- Keeps a battery pack from shifting inside a walking robot. The pack is pushed up from below through a hatch, and a cover then holds it there.
- Datum: the pack's middle, on the floor plate's top face.
- Pack: 69 mm in x, 55.8 in y, three round cells side by side, 155 g. It reaches from 1.2 mm below the floor to 17.4 mm above.
- Its connector stands on top, from x = -21 to -14.4 and y = 13.7 to 25.5, and must stay reachable.
- A foam pad, 50 × 20 × 6 mm, goes on top of the pack and should be squeezed by about a third.
- Hatch: 70.2 × 57 mm. M3 screws come up through the floor at x = ±43; side walls stand 51 mm out.
- Hard landings: allow ten times the pack's weight, 15 N.
- 600 yearly, hidden from view.

The pack must be stopped upwards and on four sides, yet enter from below. A folded hat does this in one piece: a roof, two legs down to the floor and two hanging tabs. I cut it by laser from 1.2 mm 5052 and leave it bare, because nobody sees it.

The roof's underside is 21.5 mm up. That leaves 4.1 mm over the pack, so the 6 mm pad is squeezed by a third and takes up the pack's scatter.

Legs and tabs stand 0.6 mm off the pack. The tabs end 7.1 mm above the floor, just below the cells' widest line at 8.1 mm, so they bear where the cells are fullest.

Each arm of the cross is 24 mm wide. The open corners between them leave room for the connector, even with the 4 mm coves.

The feet turn outward, 10.5 mm long beyond the fold, and end 48 mm out, short of the walls. Each has a 4.2 mm hole for an M3 clinch nut, so the screws go in from outside.

CAD program (CadQuery, mm):

```python
"""Battery clamp. A hat over the pack with a tab before and behind it"""

import cadquery as cq

THIN = 1.2
CLINCH_HOLE = 4.2  # shank of M3 self-clinching nuts and standoffs
PACK_L = 69
CELL_D = 18.6
PAD_GAP = 4.1
CLAMP_W, CLAMP_PLAY, CLAMP_FOOT, CLAMP_TAB, CLAMP_COVE = 24, 0.6, 10.5, 12, 4
CLAMP_IN, CLAMP_SIDE = PACK_L / 2 + CLAMP_PLAY, 1.5 * CELL_D + CLAMP_PLAY  # half the bay, and half the hatch under it
CLAMP_ROOF = CELL_D + PAD_GAP - THIN  # the pack lies on the hatch's cover
CLAMP_SCREW_X = 43

crease, half_x, half_y = CLAMP_ROOF - THIN, CLAMP_IN - THIN, CLAMP_SIDE - THIN
foot_start = CLAMP_IN + 2 * THIN
foot_end = foot_start + CLAMP_FOOT
tab_end = crease - CLAMP_TAB - THIN

# Hat with its feet
hat = (
    cq.Workplane("XZ")
    .moveTo(0, CLAMP_ROOF + THIN)
    .lineTo(half_x, CLAMP_ROOF + THIN)
    .tangentArcPoint((2 * THIN, -2 * THIN))
    .lineTo(CLAMP_IN + THIN, 2 * THIN)
    .tangentArcPoint((THIN, -THIN))
    .lineTo(foot_end, THIN)
    .lineTo(foot_end, 0)
    .lineTo(foot_start, 0)
    .tangentArcPoint((-2 * THIN, 2 * THIN))
    .lineTo(CLAMP_IN, crease)
    .tangentArcPoint((-THIN, THIN))
    .lineTo(0, CLAMP_ROOF)
    .close()
    .extrude(CLAMP_W / 2, both=True)
    .mirror("YZ", union=True)
    .edges("|Z and (>X or <X)")
    .fillet(CLAMP_COVE)
)
screws = cq.Workplane("XY").rarray(2 * CLAMP_SCREW_X, 1, 2, 1).circle(CLINCH_HOLE / 2).extrude(THIN)

# Tabs before and behind the pack
tabs = (
    cq.Workplane("YZ")
    .moveTo(0, CLAMP_ROOF + THIN)
    .lineTo(half_y, CLAMP_ROOF + THIN)
    .tangentArcPoint((2 * THIN, -2 * THIN))
    .lineTo(CLAMP_SIDE + THIN, tab_end)
    .lineTo(CLAMP_SIDE, tab_end)
    .lineTo(CLAMP_SIDE, crease)
    .tangentArcPoint((-THIN, THIN))
    .lineTo(0, CLAMP_ROOF)
    .close()
    .extrude(CLAMP_W / 2, both=True)
    .mirror("XZ", union=True)
    .edges("|Y")
    .edges("<Z")
    .fillet(2)
)

# Coves where the tabs leave the roof
result = (
    hat.cut(screws)
    .union(tabs)
    .edges("|Z")
    .edges(cq.selectors.BoxSelector((-CLAMP_W, -CLAMP_W, crease), (CLAMP_W, CLAMP_W, CLAMP_ROOF + 2 * THIN)))
    .fillet(CLAMP_COVE)
)
```
